- Closes the top of a net post's housing and holds the upper end of the roller's axle. 400,000 are needed a year.
- Datum: x from the post's inner face, y from the mid-plane, z from its underside.
- Housing rim: a plane at z 182.5 over x 25.5, falling 8° outward. Outside it is a 21 mm radius about x 25.5, which runs on outward into two tangent flanks that close in at 16.5° each, cut off flat at x 46.5; inside, a 19.4 mm radius with like flanks and a flat wall at x 44.9.
- Ledges to hold it, facing down: z 177.2 near x 6 and z 171.8 in the flat wall.
- Axle: 4 mm across at x 25.5, its top at z 184, with 0.8 of float above. It can push sideways with 50 N when the net is tugged.
- A turning hub, 8 across, ends at z 173.2 and needs 0.8 of end float.
- A plunger slides past at x 46.8.
- It goes on from above, by hand, without tools.

Fitting without tools suggests snap hooks, and ABS bends far enough for them. The cap is injection moulded, with a side core over each barb.

The hooks are about 5.5 mm wide and 1.3 mm thick, and bend over a length of some 8 mm, from the rim's underside to the barb. The outer one gives way by about 0.7 mm, a strain of 1.5 x 1.3 x 0.7 / 8² = 2.1%, which ABS stands in a hook that is snapped in once or seldom. Each barb has 0.2 mm of play under its ledge.

A spigot 3 mm deep locates the cap in the housing and is left open round the hooks. The rim is 4.5 mm high but hollow, under a 2.4 mm ceiling.

The axle's socket hangs from the ceiling and ends at z 174, 0.8 mm over the hub. Its countersunk mouth is 7 mm wide, so it finds the axle as the cap goes down. The end face stops at x 46.2, clear of the plunger.

CAD program (CadQuery, mm):

```python
"""Cap."""

from math import cos, radians, sin, tan
import cadquery as cq

DRAFT = 0.5
LEAN = tan(radians(DRAFT))
PLAY, FIT = 0.3, 0.15  # of running and of locating fits
AXIS_X, BARREL_R, FLANK = 25.5, 21, 16.5  # the egg-shaped plan: a circle and two flanks; the back is as the front
SEAM_Z, SLOPE = 182.5, 8  # the housing's sloping top, at the chamber's axis
OVER_Z = SEAM_Z + 10  # clear above it
CUT_X = 46.5
WALL, PARTITION = 1.6, 1.6  # at their thinnest
CAP_H, CAP_TAPER, TOP_ROUND = 4.5, 0.8, 1
CAP_END = CUT_X - PLAY  # behind the face that the plunger slides on
CAP_WALL, SPIGOT_H, SPIGOT_WALL, SOCKET_D, SOCKET_Z, SOCKET_MOUTH = 2.4, 3, 1.3, 8, 174, 7
HOOK_X = (6.6, 44.6)  # the hooks' outer faces
HOOK_W, HOOK_T, HOOK_L, BARB, BARB_H = 6, 1.2, 8, 0.9, 2.5
HOOK_ROOM = HOOK_W + 4
CATCH_PLAY = 0.2  # over a barb
ROD_D, ROD_L, ROD_Z, ROD_FLOAT = 4, 165, 19, 0.8
SEAM = cq.Plane(origin=(AXIS_X, 0, SEAM_Z), xDir=(cos(radians(SLOPE)), 0, -sin(radians(SLOPE))),
                normal=(sin(radians(SLOPE)), 0, cos(radians(SLOPE))))


def seam_z(x):
    return SEAM_Z - (x - AXIS_X) * tan(radians(SLOPE))


def catch_z(x):
    return seam_z(x) - HOOK_L


def cored_hole(d, depth, pnt):
    """A blind hole up from pnt, drafted about its middle."""
    return cq.Solid.makeCone(d / 2 + depth * LEAN * 0.6, d / 2 - depth * LEAN * 0.6, depth, pnt=pnt)


def egg(end, inset=0.0):
    """A post's plan, less inset: round at the start and cut off at end."""
    s, c, r = sin(radians(FLANK)), cos(radians(FLANK)), BARREL_R - inset
    x0, x1 = AXIS_X + r * s, end
    y0, y1 = [(r - (x - AXIS_X) * s) / c for x in (x0, x1)]
    return (
        cq.Workplane("XY")
        .moveTo(x0, -y0)
        .lineTo(x1, -y1)
        .lineTo(x1, y1)
        .lineTo(x0, y0)
        .threePointArc((AXIS_X - r, 0), (x0, -y0))
        .close()
    )


def on_slope(plan, height):
    """The outline of a plan, seen from above, laid on the plane that lies height over the seam."""
    slope = cq.Face.makePlane(200, 200, SEAM.toWorldCoords((0, 0, height)), SEAM.zDir)
    return plan.extrude(OVER_Z).val().intersect(slope).Faces()[0].outerWire()


def hook(x, way):
    """A snap hook with its outer face at x and its barb pointing way along x."""
    catch, tip = catch_z(x) - CATCH_PLAY, catch_z(x) - BARB_H
    points = [(x + way * u, z) for u, z in ((0, OVER_Z), (0, catch), (BARB, catch), (BARB, catch - 0.5),
              (-0.2, tip), (-HOOK_T, tip), (-HOOK_T - 0.3, OVER_Z))]
    return cq.Workplane("XZ").polyline(points).close().extrude(HOOK_W, both=True)


rim = [on_slope(egg(CAP_END), 0), on_slope(egg(CAP_END - 0.2, inset=CAP_TAPER), CAP_H)]
spigot = [on_slope(egg(CUT_X - PARTITION - k, inset=WALL + k), h) for k, h in ((FIT, 0), (2 * FIT, -SPIGOT_H))]
hollow = [on_slope(egg(CUT_X - PARTITION - k, inset=WALL + k), h)
          for k, h in ((FIT + SPIGOT_WALL, -SPIGOT_H), (2 * FIT + SPIGOT_WALL, CAP_H - CAP_WALL))]

# the axle's socket and two snap hooks
hook_top, hook_foot = HOOK_W / 2, HOOK_W / 2 - 30 * tan(radians(1))
hook_sides = (
    cq.Workplane("YZ")
    .polyline([(-hook_top, OVER_Z), (hook_top, OVER_Z), (hook_foot, OVER_Z - 30), (-hook_foot, OVER_Z - 30)])
    .close()
    .extrude(CUT_X)
)
socket = cq.Solid.makeCone(SOCKET_D / 2, SOCKET_D / 2 + 20 * tan(radians(1)), 20, pnt=cq.Vector(AXIS_X, 0, SOCKET_Z))
above = cq.Workplane(SEAM).workplane(offset=CAP_H - CAP_WALL + 1).rect(100, 100).extrude(40)
inner = (
    hook(HOOK_X[0], -1)
    .union(hook(HOOK_X[1], 1))
    .intersect(hook_sides)
    .union(cq.Workplane(obj=socket))
    .cut(above)
)

cap = (
    cq.Workplane(obj=cq.Solid.makeLoft(rim))
    .faces(cq.selectors.DirectionMinMaxSelector(SEAM.zDir))
    .edges()
    .fillet(TOP_ROUND)
    .union(cq.Workplane(obj=cq.Solid.makeLoft(spigot)))
    .cut(cq.Workplane(obj=cq.Solid.makeLoft(hollow)))
)
# the spigot is open at the hooks
cap = cap.cut(cq.Workplane(SEAM).rect(2 * BARREL_R + 10, HOOK_ROOM).extrude(-10))
cap = cap.union(inner)

socket_foot = cq.Vector(AXIS_X, 0, SOCKET_Z)
bore = cored_hole(ROD_D + PLAY, ROD_Z + ROD_L + ROD_FLOAT - SOCKET_Z, socket_foot)
mouth = cq.Solid.makeCone(SOCKET_MOUTH / 2, 0, SOCKET_MOUTH / 2, pnt=socket_foot)  # leads the axle in
cap = cap.cut(cq.Workplane(obj=bore)).cut(cq.Workplane(obj=mouth))

# level over the outer barb, for its side core
cap = cap.cut(
    cq.Workplane("XY", origin=(HOOK_X[1], 0, seam_z(HOOK_X[1]) - 2))
    .box(5, HOOK_ROOM, 2, centered=(False, True, False))
)

result = cap
```
